Each of a mower's two cutter motors needs a mount that also carries off its heat, an estimated 16 W; that makes 60,000 mounts a year. The motor is 58 mm across, stands on top and has four M4 threads on a 48 mm circle; the deck takes three evenly spaced 3.9 mm screws on an 82 mm circle, one of them 5 degrees from a motor thread. Below the motor's face a disc spins at 2,800 rpm in wet clippings: its hub, 33.6 mm across, reaches to within 1.5 mm of that face, and the disc itself begins 7.5 mm below it.

The heat decides the material. A flat plate of aluminium 5052 leads it from the motor's face out into the draught of the disc and resists wet grass without a coating. With about 88 cm² exposed underneath, 16 W needs some 60 W/m²K for a rise of 30 K, which is to be tested.

The plate is 112 mm across, nearly twice the motor's diameter, to give that area. At 2.5 mm thick it leaves 5 mm to the disc, enough for the screw heads.

The middle hole is 36 mm across. The hub reaches 1 mm up into it with a gap of about 1.2 mm all round, and this narrow ring keeps most clippings away from the motor's shaft.

The screw holes are all plain 4.4 mm clearance holes, so outline and holes come from one stroke of a compound die. Tumbling takes off the burrs.

The part in build123d (millimetres):

```python
"""Motor plate. Carries a cutter motor and gives its heat to the draught of the disc; the hub runs in its middle hole as a labyrinth.
z = 0 is its underside, towards the disc; the motor's face lies on top, at z = 2.5."""

import math
from build123d import *

CLEAR4 = 4.4
CUTTER_PCD = 48
MOTOR_PLATE = (112, 2.5)
CARRIER_SCREW_R = 41
CARRIER_SCREW_AT = 20
CUT = Mode.SUBTRACT


def ring(count, radius, start=0, at=(0, 0)):
    return [(at[0] + radius * math.cos(a), at[1] + radius * math.sin(a)) for a in (math.radians(start + 360 * k / count) for k in range(count))]


with BuildPart() as plate:
    with BuildSketch():
        Circle(MOTOR_PLATE[0] / 2)
        Circle(18, mode=CUT)
        with Locations(*ring(4, CUTTER_PCD / 2, 45), *ring(3, CARRIER_SCREW_R, CARRIER_SCREW_AT)):
            Circle(CLEAR4 / 2, mode=CUT)
    extrude(amount=MOTOR_PLATE[1])

result = plate.part
```
